A flap that keeps splashed mortar out of an opening in a steel cabinet's front wall.

- Datum: middle of the wall's lower edge.
- The opening is 364 mm wide and reaches 135 mm up.
- Two beams come out through it, centred 145 mm to each side, 40 mm wide. Where they pass the flap, with the bearings' feet and screws on top, they reach 79 mm up, and 84 mm when the beams tilt. The bearings' housings reach 114 mm up, but stay at least 19 mm in front of the flap.
- The beams slide out by 50 mm. A shaft end between them, 83 mm up, then pushes the flap out by 47 mm. The flap must give way and fall back.
- The wall has M5 threads 230 mm up, 60 and 180 mm to each side. A 390 x 20 mm steel strip clamps the flap there.
- Wet cement, 5 to 40 °C. 200 a year.

Something behind the flap pushes it out in every working cycle, so it has to be flexible: 2 mm EPDM sheet, which stands up to water and cement. Laser cutting needs no die at this volume.

It is 390 mm wide, 13 mm beyond the opening on each side. It hangs from the clamped edge to 7 mm above the wall's lower edge.

The clamp is well above the opening, and that helps. The flap bends just under the strip, about 125 mm above the shaft's top edge, so 47 mm of push swings it by only 21 degrees. Less of the opening is bared.

Two notches let the beams through. They are 54 mm wide, 7 mm clear on each side, and end 87 mm up, which is 3 mm above the highest screw of a tilted beam. Four 6.5 mm holes take the M5 screws.

The part in FreeCAD (millimetres):

```python
"""Apron. It hangs over the opening in the cabinet's front wall, and is notched for the two beams; its origin is amid its screws."""

import FreeCAD as App
import Part
from FreeCAD import Vector

SIDES = (-1, 1)
BEAM_Y = 145
APRON_T, APRON_Y, APRON_Z0, APRON_NOTCH = 2, 195, 312, (54, 80)  # a rubber flap keeps mortar out of that opening
APRON_SCREW_Z, APRON_SCREWS_Y, APRON_STRIP = 535, [120 * k - 180 for k in range(4)], (3, 20)


def rounded_plate(y0, z0, width, height, r):
    """A plate of the apron's thickness with round corners, from its low corner."""
    plate = Part.makeBox(APRON_T, width, height, Vector(0, y0, z0))
    corners = [e for e in plate.Edges if abs(e.CenterOfMass.x - APRON_T / 2) < 1e-6]
    return plate.makeFillet(r, corners)


hem = APRON_Z0 - APRON_SCREW_Z
apron = rounded_plate(-APRON_Y, hem, 2 * APRON_Y, APRON_STRIP[1] / 2 - hem, 4)
notches = [
    rounded_plate(s * BEAM_Y - APRON_NOTCH[0] / 2, hem - APRON_NOTCH[1], APRON_NOTCH[0], 2 * APRON_NOTCH[1], 8)
    for s in SIDES
]
holes = [Part.makeCylinder(3.25, APRON_T, Vector(0, y, 0), Vector(1, 0, 0)) for y in APRON_SCREWS_Y]
apron = apron.cut(notches + holes).removeSplitter()

result = apron
Part.show(result)
```
